- Spreads a magnet's field across the contact gap of a DC switch and the path from there to the arc splitters. One plate lies at each end of the magnet.
- Datum: the magnet's axis, (y, z) in mm.
- Magnet: 6 diameter, 10 long. It holds the plate by its own pull.
- Contact gap: y = 5.5 to 11, at z = 15.
- Arc path: from the gap down towards y = 13, z = 0.
- Steel splitter plates begin at y = 19. Keep at least 5 away, or they draw off the field.
- An insulating shield must cover the plate. It spans y = -7 to 18.8 and z = -6 to 10.6, and reaches up to z = 19.5 where y is below 10.5.
- Shield pegs, 2 diameter, at (-4, 16.5) and (16.2, 2).
- Case wall: 2.5 behind the magnet's end. A fence on it follows the plate's outline with 0.1 play and keeps the plate from turning on the magnet. The ledge inside the fence is 1.05 behind the magnet's end, so the plate can be 1 thick.
- 2,000,000 a year.

The field has to reach two places away from the magnet, so the plate is an L of soft steel. A flat blank does this, cut from 1 mm DC01 and nickel plated.

One arm rises to z = 17 and ends at y = 8.5. It covers the moving contact's side of the gap; the shield's edge at y = 10.5 leaves little room to go further. The other arm runs to y = 13.5, between z = -3.3 and 8, beside the path the arc takes. It stops 5.5 mm short of the splitter plates.

At the magnet the plate reaches 3.3 mm from the axis on its two outer sides, just past the 3 mm radius, so the whole pole face is covered. The slanted edge keeps clear of the peg at (-4, 16.5).

Corners are rounded to 1 mm. The outline has no holes, and the same blank serves both ends of the magnet.

The part in OpenSCAD (millimetres):

```openscad
// Pole plate.

$fn = 96;

pole_t = 1;
pole_plate = [[-3.3, -3.3], [13.5, -3.3], [13.5, 8], [8.5, 8], [8.5, 17], [1, 17], [-3.3, 4]];  // 5.5 short of the splitter plates
corner_r = 1;

module pole_outline() {
    // inner corner, then outer corners
    offset(r = corner_r) offset(delta = -corner_r)
        offset(r = -corner_r) offset(delta = corner_r)
            polygon(pole_plate);
}

module plate() {
    rotate([90, 0, 90])
        linear_extrude(height = pole_t, center = true)
            pole_outline();
}

plate();
```
